This piece has two jobs at the rear of a hydraulic piston: it holds the piston on its rod, and it shuts the oil's way out over the last 16 mm of the return stroke, so that the piston slows down.

Datum is the piston's rear stop face. From it the rod's tail goes on as an 11.97 mm plain seat for 3 mm, then an undercut to 8 mm, then M12 × 1.25 to 22 mm. With the piston home, the steel cover's 20 H7 bore starts at the datum and is 11 mm long. A 22 mm chamber follows, closed at 26 mm.

The fit must hold back warm oil, yet survive a slightly off-centre entry at 300 mm/s. The pull on the piston is highest while it brakes at the end of the outward stroke, with 7 MPa in the oil trapped round the cushion sleeve ahead of it: 7 × π/4 × (50² − 23.9²) = 10.6 kN at bore 50, and 6.6 kN at bore 40, where the sleeve is 19.9 mm. That is the worst case, with no pressure behind the piston because the pump has just been unloaded. In normal braking the supply's 3.5 MPa pushes there on all but the rod's 12 mm tail, which takes off 6.5 and 4.0 kN and leaves 4.1 and 2.6 kN. One goes in every cylinder of both sizes, 3,000 a year.

Where centring strays, the piece will rub in the steel bore, so it is phosphor bronze, turned from bar.

The outside is 19.9 h7, which leaves 0.10 to 0.14 mm of play in the H7 bore. It holds that size for 10 mm, then tapers by 0.5 mm a side over 6 mm, so it finds the bore and closes it gradually. The total length of 22 mm covers the rod's thread and leaves 4 mm to the chamber's floor.

It is its own nut. Two flats, 16 mm across, on the last 6 mm take a spanner. At bore 50, 30 N m clamps with 30/(0.2 × 0.012) = 12.5 kN, only 18 % more than the pull of 10.6 kN. At bore 40, 20 N m gives 8.3 kN against 6.6 kN. Tightening by torque scatters by some 30 %, so the clamp may be only 8.8 and 5.8 kN. That is still twice the pull of normal braking, but in the worst case the joint may open for a moment. The piston stays on even then: 10.6 kN puts 132 MPa on the rod's 10.1 mm undercut, which C45 steel bears, and thread locker keeps the piece from turning. The 12 mm bore stays plain at the piston end and fits the rod's seat, because a thread alone would not centre it well enough for a 0.1 mm fit.

The part in build123d (millimetres):

```python
"""Cushion spear. It is the piston nut too, tightened with thread locker: to 20 N m at bore 40, to 30 N m at bore 50.
Its plain bore centres it on the rod's seat, ahead of the thread."""

from typing import NamedTuple
from build123d import *

class Thread(NamedTuple):
    d: float
    pitch: float
    length: float


CUSHION = 16  # sleeve and spear
CUSHION_PLAY = 0.1  # h7 in H7; any wider, and warm oil leaks past here instead of through the throttle needle in the cover; where the fits stray, the bronze sleeve or spear bears in the steel like a bush
EDGE = 0.5
REAR_BORE = 20
SPEAR = 22
SPEAR_PILOT = 3
TAIL = Thread(12, 1.25, SPEAR - SPEAR_PILOT)  # with its undercut
TAPER, TAPER_DROP = 6, 0.5  # entry of sleeve and spear
SPEAR_FLATS = 16
CUT = Mode.SUBTRACT


def section(*points, plane=Plane.XY):
    """Half section of a round piece: (x, radius) on XY, (radius, z) on XZ."""
    with BuildSketch(plane) as half:
        Polygon(*points, align=None)
    return half.sketch


def rims(part, *places):
    """The round edges about X at these (x, diameter)."""
    return part.edges().filter_by(GeomType.CIRCLE).filter_by(lambda e: any(abs(e.arc_center.X - x) + abs(2 * e.radius - d) < 1e-4 for x, d in places))


def spanner_flats(x, across, d):
    """What two flats take off a diameter, drawn across the axis at x."""
    with BuildSketch(Plane.YZ.offset(x)) as sketch:
        Rectangle(2 * d, d)
        Rectangle(across, d, mode=CUT)
    return sketch.sketch


outer = REAR_BORE - CUSHION_PLAY
inner, top, nose = TAIL.d / 2, outer / 2, outer / 2 - TAPER_DROP
with BuildPart() as spear:
    revolve(section((0, inner), (0, top), (CUSHION - TAPER, top), (CUSHION, nose), (SPEAR, nose), (SPEAR, inner)), Axis.X)
    chamfer(rims(spear, (0, TAIL.d), (SPEAR, 2 * nose)), EDGE)
    extrude(spanner_flats(CUSHION, SPEAR_FLATS, REAR_BORE), SPEAR - CUSHION, mode=CUT)

result = spear.part
```
